Lower rear cover for an indoor cleaning robot, 200 a year. Datum: centre line, y rearward, z from the floor.

Its outer face follows the body: a ruled surface between two symmetrical plans of tangent arcs, starting at the front.

- z = 20: start y = 17, radii 1440, 82, 1000, 440.
- z = 480: start y = 47, radii 1070, 104, 330, 620.
- Turns 7, 78, 20, 34°; a 41° arc closes the tail.

The upper cover starts at z = 150. A front cover laps outside it, back to y = 234. Bumper ends swing to y = 249, up to z = 49.

A brush leaves on the right: keep clear ahead of y = 350 below z = 73, and ahead of y = 293 above. A battery leaves through the tail: 173 wide, from z = 112 up.

M4 supports stand behind it at (±236, 310, 115) and (±134, 576, 116). It takes a 100 N push.

One wrap-round wall, open at top and bottom, is a natural vacuum forming. The body leans inward by 3.5° or more going up, so the part lifts off its plug without extra draft. I use 4 mm grey ABS, which leaves a 3 mm wall and needs no paint.

It runs from z = 30 to 149, 1 below the upper cover. On the left it starts at y = 226, so 8 mm tuck behind the front cover and no gap shows.

The router then cuts what the neighbours need. On the left a notch reaches to y = 261 and z = 52, which leaves the bumper end 12 behind and 3 above. The right end is stepped for the brush, and the tail is cut down to z = 112 for the battery. Below that cut the wall stays whole, so the two halves remain one piece.

Four 5 mm holes take the M4 screws, with some play for a formed part.

The part in build123d (millimetres):

```python
"""Rear skirt."""

import functools
import math
from build123d import *

SIDES = (1, -1)
UP = (0, 0, 1)
PLATE = 3
WALL = 3
HULL_TURNS = (7, 78, 20, 34, 41)
HULL = ((20, 17, (1440, 82, 1000, 440), HULL_TURNS), (480, 47, (1070, 104, 330, 620), HULL_TURNS))  # z, front, radii
BAND_FOOT = 50
BAND_END = 234
SKIRT_FOOT, WAIST = 30, 150
POST_Y = 549
SOCKET_D = 30
STRIP_END = 205
CAP_L = 29
BUMP = 15
DECK_Z = 70
DECK_TOP = DECK_Z + PLATE
TRAY_Z = 118
BATTERY = (165, 214, 125)
BATTERY_WAY = BATTERY[0] / 2 + 4
MAST_Y = POST_Y - SOCKET_D / 2
STAYS = {"Side": (240, 310), "Hip": (130, 575)}  # where each pair of cover stays meets the wall
STAY_SCREWS = (-35, 15)
DOOR_ENDS = (293, 350)
SERVICE_Z = (TRAY_Z - 6, 258, 330)
SERVICE_NECK = 45


def sin(degrees):
    return math.sin(math.radians(degrees))


def cos(degrees):
    return math.cos(math.radians(degrees))


def slab(x=(-400, 400), y=(-100, 800), z=(0, 1000)):
    return Solid.make_box(x[1] - x[0], y[1] - y[0], z[1] - z[0], Plane((x[0], y[0], z[0])))


def outline(points, radius=0):
    """A face on XY through (x, y) or (x, y, corner radius)."""
    area = sum(a[0] * b[1] - a[1] * b[0] for a, b in zip(points, [*points[1:], points[0]]))
    face = Face(Wire.make_polygon([p[:2] for p in (points if area > 0 else points[::-1])]))
    for x, y, *own in points:
        if r := own[0] if own else radius:
            face = face.fillet_2d(r, [face.vertices().sort_by_distance((x, y, 0))[0]])
    return face


def plan(front, radii, turns, inset=0.0, z=0.0):
    x, y, heading, arcs = 0.0, front + inset, 0, []
    for r, turn in zip([*(r - inset for r in radii), None], turns):
        r = r or x / sin(heading)
        cx, cy = x - r * sin(heading), y + r * cos(heading)
        arcs.append([(cx + r * sin(heading + turn * k), cy - r * cos(heading + turn * k)) for k in (0, 0.5, 1)])
        (x, y), heading = arcs[-1][2], heading + turn
    arcs += [[(-x, y) for x, y in arc[::-1]] for arc in arcs[::-1]]
    return Wire([Edge.make_three_point_arc(*((x, y, z) for x, y in arc)) for arc in arcs])


@functools.cache
def walls(rows, inset):
    return Solid.make_loft([plan(front, radii, turns, inset, z) for z, front, radii, turns in rows], ruled=True)


@functools.cache
def on_wall(x, y, z):
    """The hull's tangent plane at height z, where it is seen from the middle toward x, y; its y runs up the wall."""
    point, normal = max(walls(HULL, 0).find_intersection_points(Axis((0, 300, z), (x, y - 300, 0))), key=lambda hit: hit[0].dot(Vector(x, y - 300)))
    return Plane(point, x_dir=Vector(UP).cross(normal), z_dir=normal)


STAY_WALLS = {name: [on_wall(s * x, y, WAIST) for s in SIDES] for name, (x, y) in STAYS.items()}
SKIRT_SCREWS, SHELL_SCREWS = ([wall.location * Pos(0, up) for pair in STAY_WALLS.values() for wall in pair] for up in STAY_SCREWS)
CAP_NOTCH = (STRIP_END + CAP_L + BUMP + 12, BAND_FOOT + 2)  # in the skirt: rear edge and top


def service_outline(foot=SERVICE_Z[0]):
    half = [(BATTERY_WAY, foot), (BATTERY_WAY, SERVICE_Z[1], 30), (SERVICE_NECK, SERVICE_Z[2], 12)]
    return outline(half + [(-x, *rest) for x, *rest in half[::-1]])


def service_way():
    """The opening in the tail, straight from behind."""
    return Solid.extrude(Plane.XZ.offset(-MAST_Y) * service_outline(), (0, 200, 0))


def door_way(play):
    """The skirt's right end, where the roller brush comes out."""
    (upper, lower), step = (end - play for end in DOOR_ENDS), DECK_TOP - play
    return Solid.extrude(Plane.YZ * outline([(0, 0), (lower, 0), (lower, step), (upper, step), (upper, WAIST), (0, WAIST)]), (-300, 0, 0))


with BuildPart() as skirt:
    add(walls(HULL, 0))
    add(slab(y=(BAND_END - 8, 800), z=(SKIRT_FOOT, WAIST - 1)), mode=Mode.INTERSECT)
    add(walls(HULL, WALL), mode=Mode.SUBTRACT)
    add(slab(y=(0, CAP_NOTCH[0]), z=(0, CAP_NOTCH[1])), mode=Mode.SUBTRACT)  # the bumper's ends swing under here
    add([service_way(), door_way(0)], mode=Mode.SUBTRACT)
    with Locations(*SKIRT_SCREWS):
        Cylinder(2.5, 4 * WALL, mode=Mode.SUBTRACT)

result = skirt.part
```
